This plate is the bottom of the welded box that carries a turntable's top, 20 a year. Datum: the turning axis.

From below it sits on a gearbox's output flange, 280 mm across, with a 100 mm spigot 8 mm high, eight M12 screws on a 220 mm circle (the first at 22.5°) and a 10 mm dowel at x = 110. Two water hoses, two earth wires and an umbilical for the table pass down through the flange's 80 mm bore. On top, 10 mm walls are welded: two along y, centred at x = ±250 and 640 mm long, and two across, with outer faces at y = ±330, 540 mm long. Four 40 mm posts stand at x = ±250, y = ±370, each held by an M12 screw from below.

The load is about 300 kg, and 3,400 Nm when the drive stops hard. The top must run true. Anything inside a 600 mm radius is clear.

Welding will pull the plate, yet the table must run true. So the outline is laser-cut first, and the seat for the gearbox is made on the finished box.

I use 15 mm S235, 560 × 790 mm, which takes walls and posts with 5 to 10 mm to spare at the posts. The rounded corner reaches 478 mm from the axis, inside the free radius. The centre hole is cut at 94 mm and bored to 100 after welding. A round seat, 284 mm across, is faced 1 mm deep into the underside, and the dowel hole is reamed in the same state.

The drive's 3,400 Nm over eight screws at 110 mm is 3.9 kN each, which M12 screws hold by friction. All screw holes are 13.5 mm. The plate is painted with the box, but the seat, the bore and the dowel hole stay bare: paint there would spoil the fit, the true running and the friction.

The model, in CadQuery:

```python
"""Hub floor."""

import cadquery as cq

CLEAR = {3: 3.4, 4: 4.5, 5: 5.5, 6: 6.6, 8: 9, 10: 11, 12: 13.5, 16: 17.5, 20: 22}
LEAD_IN = 1
FACED = 1

DOWEL = 10
OUTPUT = (280, 20)
OUTPUT_SCREWS = (12, 8, 220)
TURRET_SPIGOT = (100, 8)
HUB_FLOOR_SIZE = (560, 790, 15)


def make_hub_floor():
    wide, high, thick = HUB_FLOOR_SIZE
    size, count, ring = OUTPUT_SCREWS
    floor = (
        cq.Workplane("XY")
        .box(wide, high, thick, centered=(True, True, False))
        .edges("|Z")
        .fillet(15)
        .faces(">Z")
        .workplane()
        .polarArray(ring / 2, 180 / count, 360, count)
        .hole(CLEAR[size])
        .faces(">Z")
        .workplane()
        .rarray(500, 740, 2, 2)
        .hole(CLEAR[12])
        .faces(">Z")
        .workplane()
        .pushPoints([(ring / 2, 0)])
        .hole(DOWEL)
    )

    # seat, centre bore and dowel hole are cut after welding
    face, spigot = (OUTPUT[0] + 4) / 2, TURRET_SPIGOT[0] / 2
    seat = (
        cq.Workplane("XZ")
        .polyline([
            (0, -1),
            (face, -1),
            (face, FACED),
            (spigot + LEAD_IN, FACED),
            (spigot, FACED + LEAD_IN),
            (spigot, thick + 1),
            (0, thick + 1),
        ])
        .close()
        .revolve(360, (0, 0), (0, 1))
    )
    return floor.cut(seat)


result = make_hub_floor()
```
